- A flight control board rides on four soft mounts, and is too light for them. This part adds the missing mass.
- The board, with cover and screws, weighs about 42 g. Each mount has a stiffness of 0.3 N/mm.
- The rotors shake the airframe at 35 Hz and above. The sprung board should swing at about 20 Hz.
- Seat: the flat top of the cover, 112 x 47 mm. Datum is its centre.
- Four M3 screws pass down through the cover at x ±40, y ±14. Each millimetre of thickness here costs a millimetre of thread below.
- Damp air; bare hands touch it.
- Needed: 30 a year.

With 42 g on 4 x 0.3 = 1.2 N/mm, the board swings at 27 Hz. At 35 Hz such a mount amplifies the shaking by about 1.4. With 80 g the frequency falls to 19 Hz, and less than half gets through. So the part has to weigh 38 g.

It must also be thin, because it uses up screw length. In aluminium, 38 g over this area would be 3.6 mm thick. Stainless steel 304 does it in 1.21 mm and needs no coating in damp air.

The shape is a plate 100 x 40 mm with 4 mm corners, which stays inside the cover's top all round. Four 3.4 mm holes take the screws. It is laser-cut in one pass and tumbled, so that no sharp edge meets a hand.

The part in OpenSCAD (millimetres):

```openscad
// Board weight. Brings board and cover to 80 g, which on four dampers of 0.3 N/mm swing at 20 Hz: the rotors turn at 35 Hz and more.

$fn = 96;

SIDES = [1, -1];
CLEAR = 3.4;
FLIGHT_HOLES = [40, 14];
WEIGHT = [100, 40, 1.21];
RADIUS = 4;
eps = 0.01;

module corners(x, y) {
    for (sy = SIDES, sx = SIDES)
        translate([sx * x, sy * y])
            children();
}

module holes(d, z0, z1) {
    translate([0, 0, z0 - eps])
        corners(FLIGHT_HOLES[0], FLIGHT_HOLES[1])
            cylinder(d = d, h = z1 - z0 + 2 * eps);
}

module slab(length, width, radius, height) {
    linear_extrude(height)
        offset(r = radius)
            square([length - 2 * radius, width - 2 * radius], center = true);
}

difference() {
    slab(WEIGHT[0], WEIGHT[1], RADIUS, WEIGHT[2]);
    holes(CLEAR, 0, WEIGHT[2]);
}
```
